Each foot of a shuffling toy has a rear roller that may turn only forward. This piece blocks it backward. The datum is the roller's axle, at its middle.

- The roller carries an acetal ratchet wheel from 3.0 to 6.6 mm to one side: 16 teeth, 5 mm tip radius, 4.2 mm at the valleys. The steep flanks face the rear at the top.
- A rubber tyre of 6 mm radius ends at 3.0 mm, right beside the wheel. Nothing may rub on it. The roller floats 0.2 mm each way.
- The sole offers two open-topped seats, 2.2 mm wide, centred 9 mm behind the axle and 5.5 above it. They run from 8.2 to 11.1 mm on each side, and the foot's shell closes them from above. A rib in that shell stops the finger when it has lifted 18°, so that it cannot tip over while the toy is carried upside down.
- It must drop into every tooth at a walking pace, with hardly any drag on the roller.
- Backward load at the teeth: 14 N.
- Floor dust gets in.
- The toy walks upright only.
- Yearly need: 200,000.

As the toy walks upright, the pawl can fall by its own weight. That saves a spring and adds almost no drag, but the pivot must stay ungreased. I mould pawl and pivot as one piece in PA6, which is unlike the acetal wheel.

The finger reaches 7.4 mm forward from the pivot, into a valley just behind the top of the wheel. The steep flank then pushes it back toward the pivot, in compression: 14 / (2.4 × 2.6) = 2.2 MPa.

The finger is 2.4 mm wide, from 4.0 to 6.4 mm. The 1 mm gap to the tyre is more than roller and pawl can float together.

A barrel of 3.2 to 3.5 mm spans the seats and keeps the pawl square. Stubs of 1.9 mm turn in them. The nearer stub takes about 11 N, 1.4 mm from its shoulder: 15 / 0.67 = 22 MPa, which PA6 bears even when damp.

CAD program (CadQuery, mm):

```python
"""Pawl. Lies on the ratchet wheel by its own weight, ungreased.
The origin is the pivot's middle, 9 mm behind the roller's axle and 5.5 above it; -y is forward, z is up, and the ratchet wheel is on the +x side."""

import cadquery as cq

AXLE = 2

ROLLER_HALF = 8
TYRE_HALF = 3
PAWL_WIDE, PAWL_GAP = 2.4, 1  # its finger, and the gap to the tyre: twice the end floats of roller and pawl
PAWL_X = TYRE_HALF + PAWL_GAP + PAWL_WIDE / 2
PAWL = [(-7.42, -1.54), (0, -1.3), (0, 1.3), (-6.9, 1.2)]

pivot = (
    cq.Workplane("XY")
    .polyline([
        (-10.8, 0), (-10.8, AXLE / 2 - 0.05), (-ROLLER_HALF, AXLE / 2 - 0.05), (-ROLLER_HALF, 1.6), (PAWL_X, 1.75), (ROLLER_HALF, 1.7),
        (ROLLER_HALF, AXLE / 2 - 0.05), (10.8, AXLE / 2 - 0.05), (10.8, 0),
    ])
    .close()
    .revolve(360, (0, 0, 0), (1, 0, 0))
)

finger = (
    cq.Workplane("YZ", origin=(PAWL_X - PAWL_WIDE / 2, 0, 0))
    .polyline(PAWL)
    .close()
    .extrude(PAWL_WIDE)
    .edges("|X")
    .edges(cq.selectors.NearestToPointSelector((PAWL_X, *PAWL[3])))
    .fillet(0.8)
)

result = pivot.union(finger)
```
